Subject: cabinet half of an oven door hinge. Each door has two hinges, 193 mm apart, which makes 800 a year. They are in full view and get wiped with alcohol.

Everything is measured from the pin's axis and the hinge's mid-height. The pin is upright, 3.6 mm in diameter, and holds 38.4 mm between its end caps. The cabinet's flat front lies 6.3 mm behind the axis, and runs from 11 mm on the door side to 12 mm on the other. It has two M4 threads, 2 mm from the axis away from the door and 28.5 mm above and below the middle.

The door's half has two knuckles of 7.6 mm outside diameter. It leaves three spaces for yours, each 7.9 mm high, at mid-height and 15.2 mm above and below. The door must swing at least 160°.

A hand may press 150 N on the shut door's handle, 252 mm from the pin: 150 x 252 / 193 = 196 N sideways on each hinge. On the open door 80 N at the free edge pulls the upper hinge forward with 111 N.

This half holds the pin 6.3 mm in front of the cabinet and passes the door's load into two screws. I cut it from 1.9 mm stainless 304, curl the knuckles and polish it, so there is no coating to wear on the pin.

The plate is 72 x 13 mm and stays on the flat of the cabinet's front. Its door side is notched, and three knuckles rise from the notch, each 7.6 mm high. That leaves 0.15 mm at each end to the door's knuckles. The outer two stand next to the screws, which shortens the path of the load. The bore is 3.8 mm, for 0.2 mm of play on the pin.

The plate's face lies 4.4 mm behind the axis, so the door's knuckles turn past it with 0.6 mm to spare.

If the three knuckles share the sideways load evenly, their legs see 196 x 5.35 / (22.8 x 1.9² / 6) = 76 MPa. The forward pull bends the plate between its screws, and that is to be tested.

The part in FreeCAD (millimetres):

```python
"""Fixed leaf. The plate on the cabinet, with three knuckles round the z axis; the outer ones stand next to the screws."""

import math

import FreeCAD as App
import Part
from FreeCAD import Vector

CLEAR_M4 = 4.5
PIN_Y = -6.3
LEAF_T = 1.9
CURL_R = 1.9
BARREL = 38
KNUCKLE = BARREL / 5
LEAF_L, LEAF_W, LEAF_X, LEAF_PITCH = 72, 13, -2, 57


def folded(corners, t, radius=None):
    """Section of folded sheet. The corners run anticlockwise along its outside; the outer radius is 2 t unless given."""
    radius = radius or 2 * t
    start, corner, end = [Vector(x, y, 0) for x, y in corners]
    u, v = (corner - start).normalize(), (end - corner).normalize()
    u_in, v_in = Vector(-u.y, u.x, 0), Vector(-v.y, v.x, 0)
    setback = radius * math.tan(u.getAngle(v) / 2)
    centre = corner - u * setback + u_in * radius
    middle = (corner - centre).normalize()
    sides, ends = [], []
    for depth in (0, t):
        p1 = start + u_in * depth
        p2 = corner - u * setback + u_in * depth
        p3 = centre + middle * (radius - depth)
        p4 = corner + v * setback + v_in * depth
        p5 = end + v_in * depth
        sides.append([Part.makeLine(p1, p2), Part.Arc(p2, p3, p4).toShape(), Part.makeLine(p4, p5)])
        ends.append((p1, p5))
    outer, inner = sides
    first, last = [Part.makeLine(a, b) for a, b in zip(*ends)]
    return Part.Face(Part.Wire(outer + [last] + inner[::-1] + [first]))


def curl(r, t, start, angle):
    """Section of sheet curled round a radius, anticlockwise from the start angle."""
    inner, outer = [Part.makeCircle(radius, Vector(0, 0, 0), Vector(0, 0, 1), start, start + angle)
                    for radius in (r, r + t)]
    first, last = [Part.makeLine(inner.Vertexes[i].Point, outer.Vertexes[i].Point) for i in (0, -1)]
    return Part.Face(Part.Wire([inner, last, outer, first]))


def on_leaf(x, z):
    return Vector(LEAF_X + x, -PIN_Y, z)


shoulder, neck = LEAF_L / 2 - 4.4, CURL_R - 1.5 * LEAF_T
edges = []
for s in (-1, 1):
    edges.append(Part.Arc(on_leaf(s * 4.8, -shoulder), on_leaf(s * LEAF_W / 2, 0), on_leaf(s * 4.8, shoulder)).toShape())
    edges.append(Part.Arc(on_leaf(-4.8, s * shoulder), on_leaf(0, s * LEAF_L / 2), on_leaf(4.8, s * shoulder)).toShape())
plate = Part.Face(Part.Wire(edges)).extrude(Vector(0, -LEAF_T, 0))

back = -PIN_Y - LEAF_T
plate = plate.cut(Part.makeBox(LEAF_W, LEAF_T, BARREL + 2 * LEAF_T, Vector(neck, back, -BARREL / 2 - LEAF_T)))
for s in (-1, 1):
    plate = plate.cut(Part.makeCylinder(CLEAR_M4 / 2, LEAF_T, Vector(LEAF_X, back, s * LEAF_PITCH / 2), Vector(0, 1, 0)))

sections = [
    folded([(CURL_R + LEAF_T, 0), (CURL_R + LEAF_T, -PIN_Y), (neck, -PIN_Y)], LEAF_T),
    curl(CURL_R, LEAF_T, 75, 285),
]
knuckles = []
for n in (-2, 0, 2):
    for section in sections:
        base = section.translated(Vector(0, 0, (n - 0.5) * KNUCKLE))
        knuckles.append(base.extrude(Vector(0, 0, KNUCKLE)))

result = plate.multiFuse(knuckles).removeSplitter()
Part.show(result)
```
